Cover the motor at the rear of a gantry arm. People walk past it, so no sharp edges.

Zero is the end of the arm's body; x runs outward, z from the arm's back, y from its centre line. The body is 170 mm wide. It has an M4 thread in each side at x = -80, z = 20, and its end plate one in each side at x = 12, z = 45. The motor ends at x = 195 and, with its bracket, stays within y = ±49 and z = 0 to 76. The arm's own cover reaches z = 100 up to x = 24, and the heads of its screws reach z = 102.2. A flat plate closes the back at z = 0, and the cables leave there.

A slider passes along the body's sides above z = 58, a sheet that it carries passes 6 mm off the side at +y, and a switch ends at x = -115. The hood comes off for service. We make 30 a year.

At 30 a year a hood has to come from flat sheet without a tool of its own. It is laser cut from 1.5 mm DC01, bent and powder coated.

One blank gives the top, two raked flanks, the sides and a folded end. It is 210 mm long, which leaves 13.5 mm behind the motor, and its top clears the arm's cover by 3 mm and the heads of the cover's screws by 0.8 mm. The back stays open for the closing plate.

Both sides run on along the body as laps, 100 mm long. They carry the second pair of screws, so the hood is held at two places along its length and cannot nod. The laps end at z = 50, 8 mm below the slider, and 15 mm short of the switch. Their screws have button heads, 2.2 mm high, which stay 2.3 mm clear of the sheet that the slider carries.

Four M4 screws, all from the sides, release it. It is too large to tumble, so its cut edges are broken 0.3 mm with a brush before coating. Eight free corners are cut with a radius of 3 mm: four on the laps, the two lower ones of the end, and beside these, across a gap of 1 mm, the lower one of each side. People pass them, and square they would stay points that a break of 0.3 mm doesn't blunt. At the end the radii uncover the closing plate's two outer corners, so its designer is asked to round those 3 mm too.

CAD program (build123d, mm):

```python
"""Motor hood."""

from collections import namedtuple
from functools import cache
from types import SimpleNamespace as Sizes
from build123d import *

TAP_DRILL = {3: 2.5, 4: 3.3, 5: 4.2, 6: 5, 8: 6.8, 10: 8.5, 12: 10.2, 16: 14}
CLEARANCE = {3: 3.4, 4: 4.5, 5: 5.5, 6: 6.6, 8: 9, 10: 11, 12: 13.5, 16: 17.5}
COUNTERBORE = {3: 6, 4: 8, 5: 10, 6: 11, 8: 15, 10: 18, 12: 20, 16: 26}
COUNTERSINK = {16: 33.6}  # ISO 10642
LEAD_IN = 0.5
CUT_EDGE_BREAK = 0.3
SWITCH_EYE = 8
LIMIT = 3
HOME = 70
FLAG_LENGTH = 56
GUIDE_20 = Sizes(width=20, rail=17.5, screw=5, sunk=8.5, bolt=20, length=930, height=30, gap=4.6, block=(77.5, 44), holes=(36, 32), thread=5, deep=7,
                 port=None, bore=6)
GUIDE_15 = Sizes(width=15, rail=15, screw=4, sunk=5.3, bolt=20, length=1000, height=28, gap=4.3, block=(61.4, 34), holes=(26, 26), thread=4, deep=6,
                 port=26, bore=4.5)
BODY_LENGTH = 1005
BODY_WIDTH = 170
RAIL_SEAT = 34
BODY_HALF = BODY_WIDTH / 2
CAP_SPIGOT = 2
SHOULDER_T = 4
FLOATER_X = 2
LIFT = Sizes(name="Lift", guide=GUIDE_20, screw=25, lead=10, nut=40, flange=62, flats=48, circle=51, nut_length=85, flange_t=12,
             journal=20, bearing=47, wide=14, ring=28.6, relief=40, groove=19, clip=1.2, locknut=(32, 11), end=17, end_length=24, cap=72,
             cap_circle=60, cap_screw=5, start=70, feed=1, lip=9,
             saddle=140, notch=0, block_x=43, bolt_x=43, at=454, stroke=(-265, 435), side=1, splitter_x=260)
REACH = Sizes(name="Reach", guide=GUIDE_15, screw=20, lead=20, nut=36, flange=58, flats=44, circle=47, nut_length=55, flange_t=10,
              journal=15, bearing=32, wide=9, ring=20.4, relief=26, groove=14.3, clip=1, locknut=(25, 8), end=12, end_length=22, cap=56,
              cap_circle=44, cap_screw=4, start=0, feed=-1, lip=6,
              saddle=208, notch=13, block_x=69, bolt_x=96, at=587, stroke=(-435, 265), side=-1, splitter_x=690)
for module in (LIFT, REACH):
    module.head = SHOULDER_T + 2 * module.wide + CAP_SPIGOT
    module.seat = RAIL_SEAT + module.guide.height
    module.locknut_x = BODY_LENGTH + module.head - CAP_SPIGOT
    module.end_x = module.locknut_x + module.locknut[1] + 4
    module.floater_x = module.start - FLOATER_X - module.wide
    module.foot_x = module.floater_x - 3
    module.rail_x = (module.start + BODY_LENGTH) / 2
    low, high = (module.at + stroke for stroke in module.stroke)
    beyond = FLAG_LENGTH / 2 + LIMIT - SWITCH_EYE
    module.switches_x = (low - beyond, high + beyond - HOME, high + beyond)  # limit, home, limit
LIFT.keys_x, REACH.keys_x = (LIFT.end_x + LIFT.end_length / 2, LIFT.foot_x - LIFT.end_length / 2), ()
HOOD_T = 1.5
HOOD_BEND = 1
HOOD_FACE = 104.5
HOOD_CUT = 24.5
MOTOR_HOOD = 210
HOOD_LAP, HOOD_LAP_SCREW, HOOD_PLATE_SCREW_Z = (100, 50), (80, 20), 45
HOOD_CORNER = 3  # radius of the free corners, which people pass
BACK = (0, 1, 0)
FRONT = (0, -1, 0)
CUT = Mode.SUBTRACT
Holes = namedtuple("Holes", "kind size d way depth points sunk core")  # core: how deep the drill goes, if beyond depth


def mirrored(half):
    """A whole outline from its right half."""
    return [*half, *((-x, y) for x, y in reversed(half))]


def passage(size, way, depth, points, sunk=0):
    return Holes("drill", size, CLEARANCE[size], way, depth, points, sunk, 0)


def core_drill(holes):
    return TAP_DRILL[holes.size] if holes.kind == "tap" else round(holes.d - 0.2, 1) if holes.kind == "ream" else holes.d


def cut_edges(sheet, t):
    """Where the faces of a sheet meet its rim and its holes."""
    normals = {}
    for face in sheet.faces():
        for edge in face.edges():
            normals.setdefault(edge, []).append(face.normal_at(edge @ 0.5))
    return [edge for edge, ways in normals.items() if ways[0].dot(ways[-1]) < 0.5 and abs(edge.length - t) > 0.01]


def pierced(builder, dressed=0, **holes):
    """Cuts the holes. The piece keeps them by name, and keeps its shape without them.
    dressed: the thickness of a sheet or plate whose cut edges are broken by hand."""
    blank = builder.part
    for h in holes.values():
        r, core = h.d / 2, core_drill(h) / 2
        mouth = [(r + LEAD_IN, 0), (r, LEAD_IN)] if h.kind in ("ream", "bore") else [(r, 0)]
        if h.sunk:
            mouth = [(COUNTERBORE[h.size] / 2, 0), (COUNTERBORE[h.size] / 2, h.sunk), (r, h.sunk)]
        elif h.kind == "sink":
            mouth = [(COUNTERSINK[h.size] / 2, 0), (r, COUNTERSINK[h.size] / 2 - r)]
        bottom = [(core, h.depth), (core, h.core), (0, h.core + 0.6 * core)] if h.core else [(0, h.depth)]
        profile = Face(Wire.make_polygon([(x, 0, z) for x, z in dict.fromkeys([(0, 0), *mouth, (r, h.depth), *bottom])]))
        with Locations(*[Plane(point, z_dir=h.way) for point in h.points]):
            add(Solid.revolve(profile, 360, Axis.Z), mode=CUT)
    if dressed:
        chamfer(cut_edges(builder.part, dressed), CUT_EDGE_BREAK)
    piece = builder.part
    piece.holes, piece.blank = holes, lambda: blank
    return piece


def block(xs, ys, zs, mode=Mode.ADD):
    with Locations((min(xs), min(ys), min(zs))):
        Box(*(abs(b - a) for a, b in (xs, ys, zs)), align=Align.MIN, mode=mode)


def outline(plane, corners):
    """A sketch through corners (x, y), or (x, y, radius) where they are round."""
    area = sum(a[0] * b[1] - b[0] * a[1] for a, b in zip(corners, [*corners[1:], corners[0]]))
    with BuildSketch(plane) as sketch:
        Polygon(*[c[:2] for c in corners[::1 if area > 0 else -1]], align=None)
        for x, y, *radius in corners:
            if radius:
                fillet(sketch.vertices().sort_by_distance((x, y, 0))[0], radius[0])
    return sketch.sketch


def bent(plane, points, t, radius):
    """The section of a bent sheet: the points follow one face, and the sheet lies to their left."""
    points = [Vector(p) for p in points]
    ways = [(b - a).normalized() for a, b in zip(points, points[1:])]
    near, far = [], []
    for point, a, b in zip(points, [ways[0], *ways], [*ways, ways[-1]]):
        other = point + Vector(-a.Y - b.Y, a.X + b.X) * (t / (1 + a.dot(b)))
        turn = a.cross(b).Z
        radii = ([], []) if abs(turn) < 1e-9 else ([radius + t], [radius]) if turn > 0 else ([radius], [radius + t])
        near.append((point.X, point.Y, *radii[0]))
        far.append((other.X, other.Y, *radii[1]))
    return outline(plane, near + far[::-1])


def across(x):
    """A plane for sections in y and z."""
    return Plane.YZ.offset(x)


def along(y):
    """A plane for profiles in x and z; extrusions run toward -y."""
    return Plane.XZ.offset(-y)


def hood(length, out, plate_screw):
    """A hood from the body's end at x = 0 outward, with its end folded in and its sides lapping the body.
    Gives its screw holes: top are those in the side at +y, which is up on the machine, and bottom those in the side at -y."""
    side, corner, (lap, lap_top), (lap_x, lap_z) = BODY_HALF + HOOD_T, HOOD_T + HOOD_BEND, HOOD_LAP, HOOD_LAP_SCREW
    flat, knee, end = side - HOOD_CUT - 4, HOOD_FACE - HOOD_CUT, out * length
    extrude(bent(across(0), mirrored([(side, -HOOD_T), (side, knee), (side - HOOD_CUT, HOOD_FACE)]), HOOD_T, HOOD_BEND), out * (length - corner))
    extrude(bent(along(flat), [(end, knee), (end, HOOD_FACE), (end - out * 10, HOOD_FACE)][::out], HOOD_T, HOOD_BEND), 2 * flat)
    extrude(outline(across(end), mirrored([(side, -HOOD_T), (side, knee - 1), (flat + 5, HOOD_FACE - corner - 1.5),
                                           (flat, HOOD_FACE - corner - 1.5)])), -out * HOOD_T)
    for y in (-1, 1):
        block((0, -out * lap), (y * BODY_HALF, y * side), (-HOOD_T, lap_top))
    points = lambda y: [(-out * lap_x, y, lap_z), (out * plate_screw, y, HOOD_PLATE_SCREW_Z)]
    return dict(top=passage(4, FRONT, HOOD_T, points(side)), bottom=passage(4, BACK, HOOD_T, points(-side)))


@cache
def make_motor_hood():
    """Its cut edges are broken while its free corners are square, since the chamfer fails on the long runs that radii make of them.
    Then each corner gives way to a quarter disc with the same break."""
    r, half, rim = HOOD_CORNER, HOOD_T / 2, HOOD_CORNER - CUT_EDGE_BREAK
    disc = [(0, -half), (rim, -half), (r, CUT_EDGE_BREAK - half), (r, half - CUT_EDGE_BREAK), (rim, half), (0, half)]
    with BuildPart() as shell:
        holes = hood(MOTOR_HOOD, 1, REACH.head / 2)
        # The free corners are the short edges across the sheet, up to the laps' top, but for the inside corners at x = 0
        corners = [edge for edge in shell.edges() if abs(edge.length - HOOD_T) < 0.01
                   and abs((edge @ 0.5).X) > 1 and (edge @ 0.5).Z < HOOD_LAP[1] + 1]
        places = []  # the discs' centres, with x and y toward the two rims that meet at the corner
        for edge in corners:
            a, b = (face.normal_at(edge @ 0.5) for face in shell.faces() if edge in face.edges())
            places.append(Plane((edge @ 0.5) - (a + b) * r, x_dir=a, z_dir=a.cross(b)))
        square = pierced(shell, dressed=HOOD_T, **holes)
        with Locations(*places):
            block((0, r + 0.5), (0, r + 0.5), (-HOOD_T, HOOD_T), CUT)
            add(Solid.revolve(Face(Wire.make_polygon([(x, 0, z) for x, z in disc])), 90, Axis.Z))
        piece = shell.part
        piece.holes, piece.blank = square.holes, lambda: square.blank().fillet(r, corners)
        return piece


result = make_motor_hood()
```
